This is the backbone of a soldering head: it carries the vertical rail and the drive screw's supports. Datum: rail seat plane, head centre, lower end; x right, y rearward, z up.

- Rail: 250 long, centred at x = -15.5, z = 125.5; seven M3 at 40 pitch. Its carriages are 32 wide, from 4 mm ahead of the seat, and pass the left cover's screws.
- Screw supports in front, with M4 threads and 4 mm dowels. Upper: threads x = -14, 5, 26; dowels x = -4.5, 15.5; z = 259. Lower: threads x = 7.5, 23.5; dowel x = 15.5; z = 106.
- Right side plate at x = 31.5: M3 screws at y = 4, z = 13, 68, 123, 178, 233.
- Left cover, inside at x = -36.3: M2.5 screws at y = -3, z = 27.5, 106, 162, 184.5.
- Terminal block behind: M3 at x = -26 and 10, z = 195.
- Floor plate behind, from y = 8.1.
- Leads cross at x < -22, z > 252.
- Screw thrust: 280 N at x = 15.5, 22 mm ahead of the seat, taken by the upper support.
- 200 a year.

Everything that guides the vertical axis should refer to one face, so the part is a single plate of 6061-T6, milled from both sides and anodised. It measures 67.8 x 269 mm and is 8 mm thick, which ends just short of the floor plate.

The seven rail threads go right through, so they are easily tapped. The screw supports are bolted from behind, with M4 heads sunk 4.2 mm to stay below the rear face.

Thrust goes through pins. Of the two 4 mm dowels at the upper support, the one at x = 15.5 is in line with the drive screw and takes all 280 N, or 280 / 12.6 = 22 MPa in shear, which is little for a steel pin. The other keeps the support square. They are pressed in here and slide into the support.

The cover's screws arrive 3 mm ahead of the seat. A rib 4.3 mm thick and 7 mm high runs along the left edge to meet them, and gives each M2.5 thread over nine turns. The upper left corner is cut away, 14.3 x 17 mm, for the leads. The right edge has five blind M3 threads for the side plate.

CAD program (CadQuery, mm):

```python
"""Head back, drawn in the head's sizes: the rail seat is at y = 55 and the lower end at z = 177, where the brief has 0.
The part's own origin is on its rear face, at y = 63."""

import cadquery as cq

PITCH = {2: 0.4, 2.5: 0.45, 3: 0.5, 4: 0.7, 5: 0.8, 6: 1, 8: 1.25}
CLEARANCE = {2: 2.4, 2.5: 2.9, 3: 3.4, 4: 4.5, 5: 5.5, 6: 6.6, 8: 9}
COUNTERBORE = {2.5: 5.2, 3: 6.1, 4: 7.6, 5: 9.5, 6: 11}
RAIL_PITCH = 40
PIN_TIGHT = 0.02
THIN = 1.2


def about(middle, size):
    return (middle - size / 2, middle + size / 2)


def mid(span):
    return (span[0] + span[1]) / 2


def rail_holes(pitch, length):
    count = int((length - 10) // pitch) + 1
    return [(k - (count - 1) / 2) * pitch for k in range(count)]


def block(x, y, z):
    return cq.Workplane("XY").box(x[1] - x[0], y[1] - y[0], z[1] - z[0]).translate((mid(x), mid(y), mid(z)))


HEAD_X, HEAD_Z = about(0, 75), (177, 481)
HEAD_LOW_DEEP = 63
INNER_X, HEAD_PLATE = (HEAD_X[0] + THIN, HEAD_X[1] - 6), 8
BACK_Y, BACK_TOP = (HEAD_LOW_DEEP - HEAD_PLATE, HEAD_LOW_DEEP), 446
BACK_SCREWS = [(mid(BACK_Y), z) for z in (190, 245, 300, 355, 410)]
BACK_THREAD = 12 - 6 + 2 * PITCH[3]
COVER_SCREWS = [(52, z) for z in (204.5, 283, 339, 361.5)]
CABLE_NOTCH = (-22, 429)
TERMINAL, TERMINAL_TOP, TERMINAL_HOLES = (50, 24, 14), 384, 36
Z_RAIL_L, Z_RAIL_X = 250, -15.5
SCREW_X = 15.5
FOOT_Z = (279, 287)
THRUST_Z = 436
SCREW_GRIP = 3.8

# Places on the rear face, as (z, x)
TERMINAL_SCREWS = [(TERMINAL_TOP - TERMINAL[1] / 2, x) for x in about(-8, TERMINAL_HOLES)]
Z_RAIL_SCREWS = [(302.5 + z, Z_RAIL_X) for z in rail_holes(RAIL_PITCH, Z_RAIL_L)]
FOOT_SCREWS = [(mid(FOOT_Z), x) for x in about(SCREW_X, 16)]
FOOT_DOWEL = [(mid(FOOT_Z), SCREW_X)]
THRUST_SCREWS = [(THRUST_Z, x) for x in (-14, 5, 26)]
THRUST_DOWELS = [(THRUST_Z, x) for x in (-4.5, SCREW_X)]


def make_head_back():
    rib = (4.3, 7)
    rear = cq.Workplane("ZX", origin=(0, BACK_Y[1], 0))
    side = cq.Workplane("YZ", origin=(INNER_X[1], 0, 0))
    rib_side = cq.Workplane("YZ", origin=(INNER_X[0] + rib[0], 0, 0))

    back = block(INNER_X, BACK_Y, (HEAD_Z[0], BACK_TOP)).union(
        block((INNER_X[0], INNER_X[0] + rib[0]), (BACK_Y[0] - rib[1], BACK_Y[0]), (HEAD_Z[0], BACK_TOP))
    )
    notch = (
        block((HEAD_X[0] - 5, CABLE_NOTCH[0]), (0, BACK_Y[1] + 1), (CABLE_NOTCH[1], BACK_TOP + 5))
        .edges("|Y")
        .fillet(3.2)
    )
    back = back.cut(notch)

    back = back.copyWorkplane(rear).pushPoints(Z_RAIL_SCREWS + TERMINAL_SCREWS).hole(3)
    back = back.copyWorkplane(rib_side).pushPoints(COVER_SCREWS).hole(2.5)
    # Blind threads, with the tap drill two pitches deeper.
    back = (
        back.copyWorkplane(side)
        .pushPoints(BACK_SCREWS)
        .cboreHole(3 - PITCH[3], 3, BACK_THREAD, BACK_THREAD + 2 * PITCH[3])
    )
    back = (
        back.copyWorkplane(rear)
        .pushPoints(FOOT_SCREWS + THRUST_SCREWS)
        .cboreHole(CLEARANCE[4], COUNTERBORE[4], HEAD_PLATE - SCREW_GRIP)
    )
    back = back.copyWorkplane(rear).pushPoints(FOOT_DOWEL + THRUST_DOWELS).hole(4 - PIN_TIGHT)
    return back


result = make_head_back()
```
